- The top of a robot's vacuum gripper. The arm holds it from above, and the rest of the gripper, a box built on the bench, hangs from it.
- Datum: its upper face and the tool axis. From above come a 31.5 mm spigot 4 mm long and a 6 mm dowel, 25 mm from the axis toward one side wall, that reaches 7 mm down. Four M6 screws on a 50 mm circle, at 45° to the walls, go up from inside the box.
- The box's two side walls are 90 mm apart inside and start 5 mm below the datum. Each has two 4.5 mm holes, 52 mm apart and 10 mm below the datum.
- Front and back panels, 3 mm thick, stand with their inner faces 42 mm from the axis.
- Load: 10 kg in all, its centre 250 mm down, braked at 4 m/s²; or 6.5 kg in all, its centre 230 mm down, swung at the arm's full speed and reach, which pulls it outward at 10 m/s². The tool turns, so either may come from any side.
- 300 a year.

The lid joins a round tool mount to a square box, so it is milled from 6061-T6 plate. Its 100 mm square top, 5 mm thick, covers the walls' upper edges.

Below it a step of 90 × 83 mm reaches 10 mm into the box. The 90 mm fills the gap between the walls, which are screwed against it with two M4 a side, so the bench-built box goes on from below with four screws. Braking turns the box with 10 × 4 × 0.25 = 10 N m, the swing at full speed with 6.5 × 10 × 0.23 = 15 N m. The screws stand 52 mm apart along the walls and 90 mm across, and the worst pull comes about 30° off the walls, where both tilts add up on one corner screw: 15,000 × √(1 / (2 × 52)² + 1 / (2 × 90)²) = 167 N, and 16 N of weight, make about 180 N on that screw, which is little for an M4. The 83 mm leaves each 3 mm panel a half-millimetre of play.

The 31.5 mm recess is 6 mm deep, so the spigot centres without bottoming. The dowel hole is blind at 7 mm and keeps the pin from dropping into the box. The M6 holes go through all 15 mm.

The model, in CadQuery:

```python
"""Gripper lid."""

import math
import cadquery as cq

LEAD_IN = 0.5
PITCH = {3: 0.5, 4: 0.7, 5: 0.8, 6: 1, 8: 1.25, 10: 1.5, 20: 2.5}
CLEAR = {3: 3.4, 4: 4.5, 5: 5.5, 6: 6.6, 8: 9, 10: 11}
ISO_CIRCLE = 50
ISO_PILOT = 31.5
ISO_PIN = 6
GRIPPER_LID = 100
GRIPPER_BOX = 94
LID_LIP = 5
STEP_HIGH = 10
SIDE_THICK = 2
PANEL_THICK = 3
STEP_X, PANEL_Y = GRIPPER_BOX / 2 - SIDE_THICK, GRIPPER_BOX / 2 - SIDE_THICK - PANEL_THICK
STEP_Y = PANEL_Y - 0.5


def blind_hole(d, depth, drill, drilled):
    """A cutter down from the origin: the full diameter to depth, then the drill with its point."""
    tip = drilled + drill / 2 / math.tan(math.radians(70))
    return (
        cq.Workplane("XZ")
        .polyline([(0, 0), (d / 2, 0), (d / 2, -depth), (drill / 2, -depth), (drill / 2, -drilled), (0, -tip)])
        .close()
        .revolve(360, (0, 0), (0, 1))
    )


ISO_RECESS = 6
SIDE_SCREWS = [(y, -LID_LIP - STEP_HIGH / 2) for y in (-26, 26)]
LID_SIDE_THREAD = blind_hole(4, 9, round(4 - PITCH[4] + 0.02, 1), 9 + 3 * PITCH[4])
GRIPPER_LID_DOWEL = blind_hole(ISO_PIN, 7, ISO_PIN - 0.2, 7 + 1.5)

step = (
    cq.Workplane("XY", origin=(0, 0, -LID_LIP))
    .rect(2 * STEP_X, 2 * STEP_Y)
    .extrude(-STEP_HIGH)
    .edges("|Z")
    .fillet(2)
)

lid = (
    cq.Workplane("XY")
    .rect(GRIPPER_LID, GRIPPER_LID)
    .extrude(-LID_LIP)
    .edges("|Z")
    .fillet(2)
    .union(step)
)

# pilot recess with its lead-in
lid = (
    lid.faces(">Z")
    .workplane(origin=(0, 0, 0))
    .circle(ISO_PILOT / 2)
    .cutBlind(-ISO_RECESS)
    .faces(">Z")
    .edges(cq.selectors.RadiusNthSelector(-1))
    .chamfer(LEAD_IN)
)

# bolt circle and dowel
lid = (
    lid.faces(">Z")
    .workplane(origin=(0, 0, 0))
    .polarArray(ISO_CIRCLE / 2, 45, 360, 4)
    .hole(CLEAR[6])
    .cut(GRIPPER_LID_DOWEL.translate((ISO_CIRCLE / 2, 0, 0)))
)

# threads for the side screws
for side in (1, -1):
    thread = LID_SIDE_THREAD.rotate((0, 0, 0), (0, 1, 0), 90 * side)
    for y, z in SIDE_SCREWS:
        lid = lid.cut(thread.translate((side * STEP_X, y, z)))

result = lid
```
